Background: the front end of an ATV drive shaft, where a universal joint hands its torque to the gearcase pinion. Datum: the joint's centre.

Requirements:
- Pinion stub: ISO 4156 spline, 22 teeth, module 1, 30 degrees. It reaches from its shoulder at 49 mm to its end at 31 mm.
- A 6 mm spring pin crosses the stub at 39 mm. It only stops the yoke from sliding off.
- Two bearing cups of 20.03 mm js5, pressed in on one axis, outer ends at 25.7 mm. A 22.6 mm clip on each bears outward on the yoke at 17 mm.
- The other yoke's ears, 30 mm discs reaching to 26 mm on the crossing axis, must swing 30 degrees.
- 300 N m, reversing, in mud and salt.
- Everything within 70 mm swept diameter.
- Yearly need: 20,000.

A fork and a splined hub in one piece call for a forging. C45 suits it, as nothing is welded here.

The hub ends at 48 mm, 1 mm short of the pinion's shoulder. The throat is 29.5 mm deep, so the stub's end at 31 mm stays inside the hub, and the other yoke's ears, which dip 26 mm at a 30 degree bend, swing clear. The bore is open at both ends for a broach, and its mouth is chamfered to 24 mm.

About 15.5 mm of spline carries load: 300 / 0.011 = 27 kN over 22 teeth about 1 mm high is some 80 MPa. The hub is 34.5 mm across, which leaves 5.5 mm outside the teeth, because the 6 mm pin hole weakens both walls. That hole remains the weak spot in fatigue. It is countersunk on one side to start the pin.

The ears are 30 mm across and 9 mm thick, faced inside at 17 mm for the clips.

The part in FreeCAD (millimetres):

```python
"""Front yoke."""

from math import acos, cos, radians, sin, sqrt, tan
import FreeCAD as App
import Part
from FreeCAD import Vector

DRAFT, STOCK, EAR_STOCK = 5, 1.5, 2.2
EAR_R, EAR_IN, EAR_OUT, EAR_EDGE, EAR_BORE = 15, 17, 26, 3.5, 20
CLIP_FACE, RUN_OUT_R = 13.5, 3  # the ears' inner faces are flat this far past the bore's axis
BORE_LEAD, LEAD_ANGLE = 0.4, 30  # the chamfer that starts a cup in its bore
RIM_EDGE, RIM_STEP, THROAT_R, WAIST_R, BLEND = 1.5, 0.3, 5, 25, 2
SEAM_W, SEAM_H = 2.5, 0.4  # the ridge that the trimmed flash leaves
HUB_D, HUB_END, HUB_CHAMFER = 34.5, 48, 1.5
PIN_D, PIN_AT, PIN_SINK = 6, 39, 8.5  # takes a spring pin ISO 8752, 6 mm
FRONT_FORK = dict(width=17.8, arm=24.7, horn=(24.5, 32, 6), back=38.5, corner=(15.5, 26), floor=29.5, hub=(HUB_D, HUB_END), bell=(39, 25.3, 30, 7))
TEETH, MODULE, PRESSURE = 22, 1, 30
SPLINE_MINOR, SPLINE_MAJOR, MOUTH_D = 21.1, 23.5, 24
SPACE_W = 1.63  # on the pitch circle: class 6H is 1.603 to 1.656, for a shaft's tooth of 1.571 at most

ORIGIN, X, Y, Z = Vector(0, 0, 0), Vector(1, 0, 0), Vector(0, 1, 0), Vector(0, 0, 1)


def polygon(points):
    """A flat face with straight sides."""
    return Part.Face(Part.makePolygon([*points, points[0]]))


def rounded(points, radius, *corners):
    """A flat face with straight sides and its corners at the given points rounded."""
    path = []
    for before, point, after in zip(points[-1:] + points[:-1], points, points[1:] + points[:1]):
        if point in corners:
            a, b = (before - point).normalize(), (after - point).normalize()
            half = a.getAngle(b) / 2
            middle = point + (a + b).normalize() * (radius / sin(half) - radius)
            path.append([point + a * (radius / tan(half)), middle, point + b * (radius / tan(half))])
        else:
            path.append([point])
    edges = []
    for here, following in zip(path, path[1:] + path[:1]):
        if len(here) == 3:
            edges.append(Part.Arc(*here).toShape())
        edges.append(Part.LineSegment(here[-1], following[0]).toShape())
    return Part.Face(Part.Wire(edges))


def bow(top, x, z, depth, radius, inset, level):
    """Points along one side of the U-shaped rim, from its right end to its left end.

    A line runs from (top, 0) to (x, -z), and an arc from there through (0, -depth), with the corner rounded.
    The side is moved in by the inset and ends at the given level.
    """
    bend = (x**2 + (depth - z) ** 2) / (2 * (depth - z))
    centre, start = Vector(0, 0, bend - depth), Vector(top, 0, 0)
    along = (Vector(x, 0, -z) - start).normalize()
    inward = Y.cross(along)

    # the centre of the rounded corner
    offset = start + inward * radius - centre
    b = offset.dot(along)
    corner = centre + offset + along * (sqrt(b**2 - offset.dot(offset) + (bend - radius) ** 2) - b)
    outward = (corner - centre).normalize()

    r = radius - inset
    right = [
        start + inward * inset + along * ((level - inset * inward.z) / along.z),
        corner - inward * r,
        corner + (outward - inward).normalize() * r,
        corner + outward * r,
    ]
    left = [Vector(-p.x, 0, p.z) for p in reversed(right)]
    return right + [Vector(0, 0, centre.z - bend + inset)] + left


def seam(face):
    """The flash line that fills an outline in the XZ plane."""
    return face.extrude(Vector(0, SEAM_W, 0)).translated(Vector(0, -SEAM_W / 2, 0))


def fork(width, arm, horn, back, corner, floor, hub, bell):
    """A yoke's forging: two round ears on a U-shaped rim, and a bell that swells into it from the hub."""
    (horn_x, horn_z, horn_r), (corner_x, corner_z), (hub_d, hub_end), (foot, bell_r, shoulder, blend) = horn, corner, hub, bell

    # one half of each ear, up to the parting plane
    middle, half = (EAR_IN + EAR_OUT) / 2, (EAR_OUT - EAR_IN) / 2 + EAR_STOCK
    tip = half - 2 * EAR_R * tan(radians(DRAFT))
    outline = [(middle - half, 0), (middle - tip, -2 * EAR_R), (middle + tip, -2 * EAR_R), (middle + half, 0)]
    ear = polygon([Vector(x, y, -2 * EAR_R) for x, y in outline]).extrude(Vector(0, 0, 4 * EAR_R))
    ear = ear.common(Part.makeCylinder(EAR_R, 2 * EAR_OUT, ORIGIN, X))
    ear = ear.makeFillet(EAR_EDGE, [e for e in ear.Edges if isinstance(e.Curve, Part.Ellipse)])
    ears = Part.makeCompound([ear, ear.mirror(ORIGIN, X)])

    # the bell and the hub, a quarter at first
    end = -hub_end - STOCK
    outline = [(0, -5), (0, end), (hub_d / 2, end), (hub_d / 2, -foot), (bell_r, -shoulder), (bell_r, -5)]
    profile = rounded(
        [Vector(x, 0, z) for x, z in outline], blend, Vector(hub_d / 2, 0, -foot), Vector(bell_r, 0, -shoulder)
    )
    outline = [(-corner_x - 2.5, -floor - 2.5), (corner_x + 2.5, -floor - 2.5), (arm - 2, 0), (2 - arm, 0)]
    throat = polygon([Vector(x, -width, z) for x, z in outline]).extrude(Vector(0, 2 * width, 0))
    depth = width - RIM_STEP
    slab = Part.makeBox(4 * EAR_OUT, 2 * depth, 4 * hub_end, Vector(-2 * EAR_OUT, -depth, -2 * hub_end))
    body = profile.revolve(ORIGIN, Z, 90).common(slab).cut(throat)
    for normal in (X, Y):
        body = body.fuse(body.mirror(ORIGIN, normal))

    # one half of the rim
    def plan(inset):
        """The rim's outline, moved into the material by the inset."""
        outer = bow(arm, horn_x, horn_z, back, horn_r, inset, -inset)
        inner = bow(EAR_IN, corner_x, corner_z, floor, THROAT_R, -inset, -inset)[::-1]
        curves = []
        for p, following in ((outer, inner), (inner, outer)):
            curves += [
                Part.LineSegment(p[0], p[1]),
                Part.Arc(p[1], p[2], p[3]),
                Part.Arc(p[3], p[4], p[5]),
                Part.Arc(p[5], p[6], p[7]),
                Part.LineSegment(p[7], p[8]),
                Part.LineSegment(p[8], following[0]),
            ]
        return Part.Wire([c.toShape() for c in curves])

    waist = EAR_R - 0.7
    outline = [(0, 1), (-waist, 1), (-waist, -3), (-width, 2 - corner_z), (-width, -hub_end), (0, -hub_end)]
    flank = rounded(
        [Vector(-2 * EAR_OUT, y, z) for y, z in outline],
        WAIST_R,
        Vector(-2 * EAR_OUT, -waist, -3),
        Vector(-2 * EAR_OUT, -width, 2 - corner_z),
    )

    height = width + 1
    narrow = plan(height * tan(radians(DRAFT))).translated(Vector(0, -height, 0))
    rim = Part.makeLoft([plan(0), narrow], True, True).common(flank.extrude(Vector(4 * EAR_OUT, 0, 0)))

    def is_wall(face):
        """Whether a face is one of the rim's drafted sides, below the ears' axis."""
        u0, u1, v0, v1 = face.ParameterRange
        return abs(face.normalAt((u0 + u1) / 2, (v0 + v1) / 2).y) < 0.2 and face.CenterOfMass.z < -4

    walls = [f for f in rim.Faces if is_wall(f)]
    rim = rim.makeFillet(RIM_EDGE, [e for f in walls for e in f.Edges if e.BoundBox.YMax < -width / 2])

    def at_joint(edge):
        """Whether an edge lies where the rim runs into an ear."""
        point = Part.Vertex(edge.valueAt((edge.FirstParameter + edge.LastParameter) / 2))
        return edge.BoundBox.YMin < -1 and all(point.distToShape(s)[0] < 1e-3 for s in (rim, ears))

    yoke = rim.fuse(ears).removeSplitter()
    yoke = yoke.makeFillet(BLEND, [e for e in yoke.Edges if at_joint(e)])
    yoke = yoke.fuse(yoke.mirror(ORIGIN, Y)).fuse(body)

    # the flash line
    x, z = half - EAR_EDGE, EAR_R - EAR_EDGE
    outline = [(middle - x, -z), (middle + x, -z), (middle + x, z), (middle - x, z)]
    ear_seam = seam(polygon([Vector(x, 0, z) for x, z in outline]).makeOffset2D(EAR_EDGE + SEAM_H))
    bell_seam = seam(profile.makeOffset2D(SEAM_H))
    ridge = seam(Part.Face(plan(-SEAM_H)))
    for side in (ear_seam, bell_seam):
        ridge = ridge.fuse(side).fuse(side.rotated(ORIGIN, Z, 180))
    return yoke.fuse(ridge.removeSplitter().cut(throat))


def machined(forging, *cut):
    """Faces, bores and chamfers the ears, and turns away the outline given as (radius, z) at the hub's end."""
    gap = Part.makeBox(2 * EAR_IN, 4 * EAR_R, 3 * EAR_R, Vector(-EAR_IN, -2 * EAR_R, -CLIP_FACE - RUN_OUT_R))
    gap = gap.makeFillet(RUN_OUT_R, [e for e in gap.Edges if e.BoundBox.ZMax < -CLIP_FACE and e.BoundBox.XLength < 1])
    side = Part.makeBox(EAR_R, 4 * EAR_R, 3 * EAR_R, Vector(EAR_OUT, -2 * EAR_R, -1.5 * EAR_R))
    r, slope = EAR_BORE / 2, tan(radians(LEAD_ANGLE))
    outline = [(EAR_IN, 0), (EAR_OUT, 0), (EAR_OUT, r + BORE_LEAD), (EAR_OUT - BORE_LEAD / slope, r), (EAR_IN, r)]
    bore = polygon([Vector(x, 0, z) for x, z in outline]).revolve(ORIGIN, X, 360)
    turned = polygon([Vector(x, 0, z) for x, z in cut]).revolve(ORIGIN, Z, 360)
    part = forging.cut(gap)
    for tool in (side, bore):
        part = part.cut(tool).cut(tool.mirror(ORIGIN, X))
    return part.cut(turned)


def hub_cut(d, end, edge):
    """The end face of a splined hub with its two chamfers."""
    r, mouth = SPLINE_MINOR / 2, MOUTH_D / 2
    return (0, mouth - r - end), (0, -end - 9), (d / 2 + 1, -end - 9), (d / 2 + 1, edge + 1 - end), (d / 2 - edge, -end), (mouth, -end), (r, mouth - r - end)


def spline_flank():
    """Three points on the involute flank of a tooth space that lies on +X."""
    base, involute = TEETH * MODULE / 2 * cos(radians(PRESSURE)), lambda a: tan(a) - a
    radii = (SPLINE_MINOR / 2 - 0.1, TEETH * MODULE / 2, SPLINE_MAJOR / 2)
    turns = [SPACE_W / (TEETH * MODULE) + involute(radians(PRESSURE)) - involute(acos(base / r)) for r in radii]
    return [Vector(r * cos(a), r * sin(a), 0) for r, a in zip(radii, turns)]


def splined_bore(end):
    """The bore together with its tooth spaces."""
    flank = spline_flank()
    other = [Vector(p.x, -p.y, 0) for p in flank]
    curves = [
        Part.Arc(*flank),
        Part.LineSegment(flank[2], other[2]),
        Part.Arc(*reversed(other)),
        Part.LineSegment(other[0], flank[0]),
    ]
    space = Part.Face(Part.Wire([c.toShape() for c in curves])).extrude(Vector(0, 0, -end - 1))
    spaces = [space.rotated(ORIGIN, Z, (i + 0.5) * 360 / TEETH) for i in range(TEETH)]

    # the cylinder's own seam lies in a tooth space
    bore = Part.makeCylinder(SPLINE_MINOR / 2, end + 1, Vector(0, 0, -end - 1))
    return bore.rotated(ORIGIN, Z, 180 / TEETH).multiFuse(spaces)


yoke = machined(fork(**FRONT_FORK), *hub_cut(HUB_D, HUB_END, HUB_CHAMFER)).cut(splined_bore(HUB_END))
pin_start = Vector(0, FRONT_FORK["width"], -PIN_AT)
pin_hole = Part.makeCylinder(PIN_D / 2, 3 * FRONT_FORK["width"], pin_start, -Y)
pin_sink = Part.makeCone(PIN_SINK / 2, 0, PIN_SINK / 2, pin_start, -Y)

result = yoke.cut(pin_hole).cut(pin_sink).removeSplitter()
Part.show(result)
```
